The spray tank of a drone also carries its battery and pump. Datum: the craft's middle at ground level; x forward, z up, mm.

- 10 L of crop spray, with room for foam; marks at 7, 8, 9 and 10 L.
- Legs: axes at x = ±68, y = ±271 at z = 16, leaning inward 19°. Brackets bear on faces 22 inside the legs' axes, centred 278 up the leg, each with M4 screws at (14.5, 30) and (−14.5, −30).
- Battery: 196 × 148 × 66, 4.2 kg, slid in from behind to x = 33 on a 2 mm tray with M4 screws at x = 14 and −123, y = ±79. Two 25 mm straps under it, at x = −98 and −32. Hub above, at z = 443; 60 free over the battery.
- Pump: hangs 50 below four M4 screws at x = 97 and 151, y = −30 and 10; 100 ground clearance. Outlet hole 20.
- Filler: at x = 196, cap thread 95 × 6, opening at least 60.
- 2,000 a year.

HDPE stands crop chemicals, and rotation moulding gives a closed body with a 3 mm wall at this volume. The mould parts round the belt.

The legs close in toward the top, so the body is widest low down. Four shoulders rise to the brackets' faces, and the battery lies between them on a deck at 306 mm. With the tray its top comes to about 375 mm, 68 mm under the hub. The deck has channels for the straps and a ridge that stops the battery. The floor is at 160 mm, so the pump clears the ground by about 110 mm.

A nose carries the filler forward, with a 72 mm opening. Its thread is six short lugs, which strip from the mould more easily than a full ring.

The room inside is about 12.3 L. Filled to the brim the tank takes about 12 L, as the shoulders and the ridge rise above the deck and keep some 0.3 L of air. That leaves room for foam above the 10 L line.

Sixteen blind pockets, 8 mm wide and 10 mm deep, take melted-in M4 inserts. The wall closes behind each, so no screw can leak. The eight in the shoulders lie across the mould's opening, so their pins are drawn out before it parts. The filler is milled open and the outlet drilled afterwards.

The part in build123d (millimetres):

```python
"""Tank."""

from math import cos, radians, tan
from build123d import *

DRAFT = 0.6
FLANK = 20
LEG_X = 68
LEG_LEAN = 19
SKID_Y = 271
PAD_D = 32
SKID_Z = PAD_D / 2
TANK_BLEND = 1.5  # rotation moulded
TANK_WALL, TANK_FLOOR, TANK_BELT, TANK_DECK, TANK_TOP = 3, 160, 224, 306, 335
TANK_PARTING, NOSE_STEP, NOSE_BELT, NOSE_TOP = TANK_BELT + 8, 188, 278, 326  # the widest line steps up round the nose
TANK_STANDOFF = 22
BRACKET_RUN = 278
BRACKET_SCREWS = [(14.5, 30), (-14.5, -30)]  # beside the leg, where a driver reaches them
INSERT_D = 8
POCKET_DEPTH = 10
TANK_LEVELS = [252, 263, 274, 285]  # ticks on the rear wall at 7, 8, 9 and 10 litres; the long one is the fill line
NECK_X, NECK_D, NECK_BORE, NECK_TOP = 196, 90, 72, 354
NECK_PITCH, NECK_CREST, NECK_THREAD_Z = 6, 47.5, 338  # the thread is moulded, on the full wall
NECK_LUGS, NECK_LUG_ANGLE = range(15, 360, 60), 30  # its one turn is broken into six lugs, which strip from the mould more easily than a ring
TRAY_X = -65
TRAY_SCREWS = [(x, 79 * j) for x in (14, -123) for j in (1, -1)]  # beside the battery's way
BATTERY = (196, 148, 66)
STRAP_X = [-33, 33]
STRAP_W = 25
CHANNEL_DEPTH, STOP_H = 4, 16  # the deck's channels for the straps, and the ridge that the battery slides up to
PUMP_X, PUMP_Y, OUTLET = 124, -4, (36, 38)
PUMP_SCREWS = [(PUMP_X + 27 * i, PUMP_Y - 6 + 20 * j) for i in (1, -1) for j in (1, -1)]


def outline(points, at=Plane.XY, r=0):
    face = Face(Wire.make_polygon(points))
    face = face if face.normal_at().Z > 0 else Face(Wire.make_polygon(points[::-1]))
    return at * (face.fillet_2d(r, face.vertices()) if r else face)


def rod(a, b, d, draft=0):
    """A cylinder from a to b, or a cone that narrows toward b."""
    way = Vector(b) - Vector(a)
    if draft:
        return Solid.make_cone(d / 2, d / 2 - way.length * tan(radians(draft)), way.length, Plane(a, z_dir=way))
    return Solid.make_cylinder(d / 2, way.length, Plane(a, z_dir=way))


def post(xy, z0, z1, d, draft=0):
    return rod((*xy, z0), (*xy, z1), d, draft)


def cut(*solids):
    add(list(solids), mode=Mode.SUBTRACT)


def drill(holes):
    cut(*(rod(Vector(at) - Vector(way) * 0.5, Vector(at) + Vector(way) * depth, d) for at, way, d, depth in holes))


def mirror_y(shape):
    return shape.mirror(Plane.XZ)


def rounded_hull(points, radius):
    """The convex body that a ball of that radius fills, rolled over the points and their mirror images across y = 0."""
    with BuildPart() as core:
        ConvexPolyhedron(sorted({(x, y * j, z) for x, y, z in points for j in (1, -1)}))
    return core.part.solid().offset_3d(None, radius, kind=Kind.ARC)


def blended(a, b, radius):
    both = a.fuse(b).solid()
    return both.fillet(radius, new_edges(a, b, combined=both))


def tank_side(z, less):
    """y of the faces that the brackets bear on, less a distance square to them."""
    return SKID_Y - (z - SKID_Z) * tan(radians(LEG_LEAN)) - (TANK_STANDOFF + less) / cos(radians(LEG_LEAN))


REAR_FOOT, REAR_HEAD = (-137, 228), (-129, TANK_DECK - 12)  # x and z, 12 inside the rear wall


def tank_body(wall):
    """Sump and belt, the upper body with the battery deck, the nose, four shoulders and the filler neck; with wall, the room inside."""
    floor = TANK_FLOOR + 12
    belt = [(-140, 100), (-80, 159.5), (88, 159.5), (160, 100), (182, 50)]
    lower = rounded_hull([(0, 52, floor), (112, 92, floor), (156, 72, floor), (174, 20, floor), *((x, y, z) for x, y in belt for z in (TANK_BELT - 2, TANK_BELT + 10))], 12 - wall)
    upper = rounded_hull([(REAR_FOOT[0], 92, REAR_FOOT[1]), (-90, 136, 228), (106, 136, 228), (160, 93, 228), (REAR_HEAD[0], 84, REAR_HEAD[1]), (-90, 104, TANK_DECK - 12), (100, 104, TANK_DECK - 12), (140, 80, TANK_DECK - 12)], 12 - wall)
    chin = [(130, 64, TANK_BELT), (NOSE_STEP - 3, 50, TANK_BELT + 4), (212, 12, TANK_BELT + 6)]
    nose = rounded_hull([*chin, *((x - k, y - k, z) for x, y in ((130, 63), (212, 43), (240, 17)) for z, k in ((NOSE_BELT, 0), (NOSE_TOP - 26, 0.7)))], 26 - wall)
    with BuildPart() as shoulder:
        ConvexPolyhedron([(x, y, z) for z, plan in ((TANK_PARTING, [(43, 95), (93, 95), (93, 144), (88, None), (43, None)]), (TANK_TOP - 9, [(46, 98), (88, 98), (88, None), (46, None)]))
                          for x, y in ((x, y or tank_side(z, 9)) for x, y in plan)])
    block = shoulder.part.solid().offset_3d(None, 9 - wall, kind=Kind.ARC)
    pair = [block, block.mirror(Plane.YZ)]
    with BuildPart() as neck:
        add(post((NECK_X, 0), NOSE_TOP - 14, NECK_TOP - wall, NECK_D - 2 * wall + 0.5, DRAFT))
        fillet(neck.edges().sort_by(Axis.Z)[-1], 4 - wall)
    front = TRAY_X + BATTERY[0] / 2 + 8
    stop = rounded_hull([(x, 50, z) for x in (front, front + 14) for z in (TANK_DECK - 8, TANK_DECK + STOP_H - 8)], 8 - wall)
    for block in [*pair, *(mirror_y(b) for b in pair), stop, lower, blended(nose, neck.part, TANK_BLEND + wall)]:
        upper = blended(upper, block, TANK_BLEND + wall)
    channels = [rounded_hull([(TRAY_X + x + i * STRAP_W / 2, BATTERY[1] / 2 + 2, z) for i in (1, -1) for z in (TANK_DECK + 3 - CHANNEL_DEPTH, TANK_DECK + 9)], 3 + wall) for x in STRAP_X]
    return upper.cut(*channels, *(place * insert_room(wall) for place in tank_inserts()))


def insert_room(wall):
    """An insert's pocket below z = 0, with the wall that closes round it."""
    with BuildPart() as room:
        add(post((0, 0), -POCKET_DEPTH - wall, 1, INSERT_D + 2 * wall))
        if wall:
            fillet(room.edges().sort_by(Axis.Z)[0], wall)
            add(post((0, 0), 0, -wall - 2, INSERT_D + 4 * wall + 2, 45))
    return room.part


def leg_frames():
    """Each leg's frame at its skid: z up the leg, y toward the tank."""
    return [Rot(0, 0, side) * Pos(x, -SKID_Y, SKID_Z) * Rot(-LEG_LEAN, 0, 0) for side in (0, 180) for x in (-LEG_X, LEG_X)]


def tank_inserts():
    """Where the inserts sit in the wall, z pointing out: for the brackets, the tray and the pump."""
    return ([leg * Pos(x, TANK_STANDOFF, BRACKET_RUN + z) * Rot(90, 0, 0) for leg in leg_frames() for x, z in BRACKET_SCREWS]
            + [Pos(*xy, TANK_DECK) for xy in TRAY_SCREWS] + [Pos(*xy, TANK_FLOOR) * Rot(180, 0, 0) for xy in PUMP_SCREWS])


OUTLET_HOLE = ((*OUTLET, TANK_FLOOR), (0, 0, 1), 20, TANK_WALL + 2)


def flanked(crest, tip, foot):
    """A thread's section in radius and height: tip wide at the radius crest, widening to the radius foot."""
    wide = tip / 2 + (crest - foot) * tan(radians(FLANK))
    return [(foot, -wide), (crest, -tip / 2), (crest, tip / 2), (foot, wide)]


def tank_outside():
    """What the mould forms: the body with its thread and its scale."""
    lean, foot = (Vector(REAR_HEAD) - Vector(REAR_FOOT)).normalized(), NECK_D / 2 - 1
    lug = Solid.sweep(outline(flanked(NECK_CREST, 1.6, foot), Plane.XZ), Edge.make_helix(NECK_PITCH, NECK_PITCH * NECK_LUG_ANGLE / 360, foot), is_frenet=True)
    with BuildPart() as outside:
        add(tank_body(0))
        add([Pos(NECK_X, 0, NECK_THREAD_Z + NECK_PITCH * a / 360) * Rot(0, 0, a) * lug for a in NECK_LUGS])
        for z in TANK_LEVELS:
            x, half = REAR_FOOT[0] + ((z - REAR_FOOT[1]) * lean.X - 12) / lean.Y, 40 if z == TANK_LEVELS[-1] else 12
            cut(rod((x - 0.6, -half, z), (x - 0.6, half, z), 2))
    return outside.part


with BuildPart() as tank:
    add(tank_outside())
    cut(tank_body(TANK_WALL))
    cut(post((NECK_X, 0), NECK_TOP - 5, NECK_TOP + 1, NECK_BORE))
    drill([OUTLET_HOLE])

result = tank.part
```
